- Keeps dirt, water and fingers from the inside of a robot's base, round its left drive wheel and left rear castor. 1,500 a year.
- Datum: floor midway between the drive wheels; x left, y rearward, z up.
- Base plate top z 39; castor plate underside z 100; top plate underside z 196. Gaps under 1 mm.
- Drive tyre: 165 diameter, x 159 to 204, centre z 82.5, moving 18 down and 20 up. Its slide reaches inward to x 108.
- Castor: swivels about (144, 187), sweeping a 65.6 radius, widest at z 37.5; rises 8.
- M4 threads in the base plate: (130, -97), (219, 70), (82, 100).
- The base plate is open under the drive wheel, within x 104 to 206.5 and y -85 to 85, and to a 69 radius round the castor's axis. Its corner beyond x 120 and y 163 is cut away, and this piece closes it up to the skirt.
- Skirt's inside at z 39 to 42: x 241 at the side, bowed with an 846 radius centred on y -10; y 271 at the rear, bowed with an 896 radius centred on x 0; corner radius 71 about (144.5, 187.3).
- Standing on the base plate: 14 mm hexagon posts at (195, 105) and (86, 243). A screw from below ends about level with its top at (222, 98), and its tip needs room.
- Rearward from the drive wheel: a grommet for the motor lead, 20 x 12, under the top plate at x 144; a brake cable grommet, 9 mm hole, at x 149, z 140.

Two wheels need two rooms, and one moulding closes both without a joint between them. ABS resists splashes and wet cleaning. All walls lean inward toward the top, so the piece draws upward off one core.

The drive wheel's room is 118 x 174 mm at its foot with 1 degree of draft. That leaves over 2 mm beside the tyre at full rise. The castor's cup has a 67.5 mm radius at its foot, nearly 2 mm outside the wheels' sweep, and narrows above z 58, where less room is needed. Both stop 0.4 mm under their plates.

Walls are 2.2 mm, and 2.1 mm where the cup narrows; the flange on the base plate is 3 mm, with a 1 mm radius at its root. It reaches round the castor to 0.6 mm from the skirt, and two tabs take the outlying screws. Round clearances pass the posts and the screw tip. The lead's notch is open at the top, so it needs no side core; the brake cable's hole is drilled.

The part in FreeCAD (millimetres):

```python
"""Left wheel house."""

import math

import FreeCAD as App
import Part
from FreeCAD import Vector


def sin(degrees):
    return math.sin(math.radians(degrees))


def cos(degrees):
    return math.cos(math.radians(degrees))


def tan(degrees):
    return math.tan(math.radians(degrees))


def four(x, y):
    return [(i * x, j * y) for j in (-1, 1) for i in (-1, 1)]


WALL = 3.0  # moulded covers
ROOT_R = 1
DRAFT = 1.5
PLAN = (245, 275, 850, 900, 75, 10)  # the skirt's outline: half width, half length, radius of the sides, ends and corners, and how far the sides' centres cross over, for draft where the front and rear skirts meet
CLEAR = {3: 3.4, 4: 4.5, 5: 5.5, 6: 6.6}  # clearance holes, ISO 273 medium
BASE_Z = (34, 39)
CASTER_PLATE_Z = (100, 106)
TOP_PLATE_Z = (196, 200)
POST_AF = 14
POSTS = [(s * x, y) for x, y in ((60, -235), (195, -105), (195, 105), (86, 243)) for s in (-1, 1)]  # four for the front casters, and two for each rear one
SKIRT_LUGS = [(48, 257), (222, 98)]
BRAKE = (90, 12)
BRAKE_X = 143
BRAKE_ABUTMENT = (33, 38, 140)
SLIDE_X = 125
BRIDGE = (26, 112, 10)
CASTERS = four(144, 187)
PLATE_IN, GUARD_T, GUARD_GAP = 4.8, 2.2, 0.4  # the base plate and the wheels' guards close the base to under 1 mm
HOUSE_X, HOUSE_Y, HOUSE_DRAFT = (91, 209), (-87, 87), 1  # inside of a wheel house at its foot
HOUSE_FLANGE = (72, 80)  # x and y at which its flange round the rear caster starts
HOUSE_SCREWS, HOUSE_TAB, HOUSE_NOTCH, BOWDEN_HOLE = [(130, -97), (219, 70), (82, 100)], 18, (20, 12), 9
CUP_Z, CUP_R = 58, (67.5, 52)  # the castors' cups narrow above this height; inside radii at foot and top
LEAD_CLIP = (45, 6)


def centres(plan):
    """The centres of a plan's side, corner and end arcs, in the quarter of +x and +y."""
    a, b, side, end, r, cross = plan
    x, y = a - r, b - r
    for _ in range(40):
        x = a - side + math.sqrt((side - r) ** 2 - (y + cross) ** 2)
        y = b - end + math.sqrt((end - r) ** 2 - x * x)
    return Vector(a - side, -cross, 0), Vector(x, y, 0), Vector(0, b - end, 0)


GUARD_FLOOR = (BASE_Z[1], BASE_Z[1] + WALL)
HOUSE_TOP, CUP_TOP = TOP_PLATE_Z[0] - GUARD_GAP, CASTER_PLATE_Z[0] - GUARD_GAP


def flange(inset):
    """The flange round the rear caster, with the skirt's bowed outline set in by inset."""
    _, _, side, end, r, _ = PLAN
    s, c, e = centres(PLAN)
    x, y = HOUSE_FLANGE

    def on_side(v):
        return Vector(s.x + math.sqrt((side - inset) ** 2 - (v - s.y) ** 2), v, 0)

    def on_end(u):
        return Vector(u, e.y + math.sqrt((end - inset) ** 2 - u ** 2), 0)

    p, q = (c + (c - centre).normalize() * (r - inset) for centre in (s, e))
    m = c + ((p + q) * 0.5 - c).normalize() * (r - inset)
    corner, first, last = Vector(x, y, 0), on_side(y), on_end(x)
    wire = Part.Wire([
        Part.makeLine(corner, first),
        Part.Arc(first, on_side((y + p.y) / 2), p).toShape(),
        Part.Arc(p, m, q).toShape(),
        Part.Arc(q, on_end((q.x + x) / 2), last).toShape(),
        Part.makeLine(last, corner),
    ])
    wire.translate(Vector(0, 0, GUARD_FLOOR[0]))
    return Part.Face(wire).extrude(Vector(0, 0, WALL))


def rounded(z, x, y, r):
    """A rectangle with round corners between the limits x and y."""
    corners = [(x[1] - r, y[1] - r), (x[0] + r, y[1] - r), (x[0] + r, y[0] + r), (x[1] - r, y[0] + r)]
    arcs = [Part.makeCircle(r, Vector(u, v, z), Vector(0, 0, 1), 90 * k, 90 * k + 90) for k, (u, v) in enumerate(corners)]
    edges = []
    for arc, following in zip(arcs, arcs[1:] + arcs[:1]):
        edges += [arc, Part.makeLine(arc.valueAt(arc.LastParameter), following.valueAt(following.FirstParameter))]
    return Part.Wire(edges)


def drawn_up(x, y, top, t):
    """A drafted room that stands on the base plate, grown by t."""
    wires = []
    for z in (BASE_Z[1], top):
        g = t - (z - BASE_Z[1]) * tan(HOUSE_DRAFT)
        wires.append(rounded(z, (x[0] - g, x[1] + g), (y[0] - g, y[1] + g), 4 + g))
    return Part.makeLoft(wires, True, True)


def caster_cup(t, x, y):
    """The room round a castor at x and y, grown by t. It is open to the plate above."""
    low, (foot, top), lean = BASE_Z[1], CUP_R, (CUP_Z - BASE_Z[1]) * tan(DRAFT)
    lower = Part.makeCone(foot + t, foot + t - lean, CUP_Z - low, Vector(x, y, low))
    upper = Part.makeCone(foot + t - lean, top + t, CUP_TOP - CUP_Z, Vector(x, y, CUP_Z))
    return lower.fuse(upper)


def house_rooms(t):
    """The rooms round the left drive wheel, which is open to the top plate, and round the rear castor, grown by t."""
    return [drawn_up(HOUSE_X, HOUSE_Y, HOUSE_TOP, t), caster_cup(t, *CASTERS[3])]


LEAD_X, BRAKE_MIDDLE = SLIDE_X + BRIDGE[0] / 2 + LEAD_CLIP[1], BRAKE_X + BRAKE[1] / 2
BOWDEN_OUT = Vector(BRAKE_MIDDLE, HOUSE_Y[1] - (BRAKE_ABUTMENT[2] - BASE_Z[1]) * tan(HOUSE_DRAFT), BRAKE_ABUTMENT[2])
BOWDEN_WAY = Vector(0, cos(HOUSE_DRAFT), sin(HOUSE_DRAFT))


def house_notch():
    """The motor's lead leaves through the rear wall; drawn about the lead."""
    half, depth, top = HOUSE_NOTCH[0] / 2, HOUSE_NOTCH[1], TOP_PLATE_Z[0]
    points = [(half, top - depth), (half + 1, top), (-half - 1, top), (-half, top - depth)]
    mouth = Part.makePolygon([Vector(u, HOUSE_Y[1] + 2, v) for u, v in points + points[:1]])
    return Part.Face(mouth).extrude(Vector(0, -7, 0))


def hole(x, y, d):
    """A round hole through the flange."""
    return Part.makeCylinder(d / 2, WALL + 2, Vector(x, y, GUARD_FLOOR[0] - 1))


tabs = [Part.makeBox(HOUSE_TAB, HOUSE_TAB + 4, WALL, Vector(x - HOUSE_TAB / 2, y - HOUSE_TAB / 2 - 2, GUARD_FLOOR[0])) for x, y in HOUSE_SCREWS[:2]]
holes = [hole(x, y, CLEAR[4]) for x, y in HOUSE_SCREWS]
holes += [hole(x, y, POST_AF + 3) for x, y in POSTS[5::2]]
holes.append(hole(*SKIRT_LUGS[1], 6))  # for the tip of a skirt screw
part = flange(PLATE_IN - 0.2).fuse(tabs).removeSplitter().cut(holes)

rooms = house_rooms(GUARD_T)
part = part.fuse(rooms).removeSplitter()
part = part.cut(house_rooms(0)).removeSplitter()


def at_root(edge):
    """Whether an edge lies where the flange's top meets the wall of a room."""
    if abs(edge.CenterOfMass.z - GUARD_FLOOR[1]) > 0.1:
        return False
    middle = Part.Vertex(edge.valueAt((edge.FirstParameter + edge.LastParameter) / 2))
    return any(middle.distToShape(room)[0] < 0.01 for room in rooms)


part = part.makeFillet(ROOT_R, [e for e in part.Edges if at_root(e)])
part = part.cut(house_notch().translated(Vector(LEAD_X, 0, 0)))
part = part.cut(Part.makeCylinder(BOWDEN_HOLE / 2, GUARD_T + 2, BOWDEN_OUT - BOWDEN_WAY, BOWDEN_WAY))

result = part
Part.show(result)
```
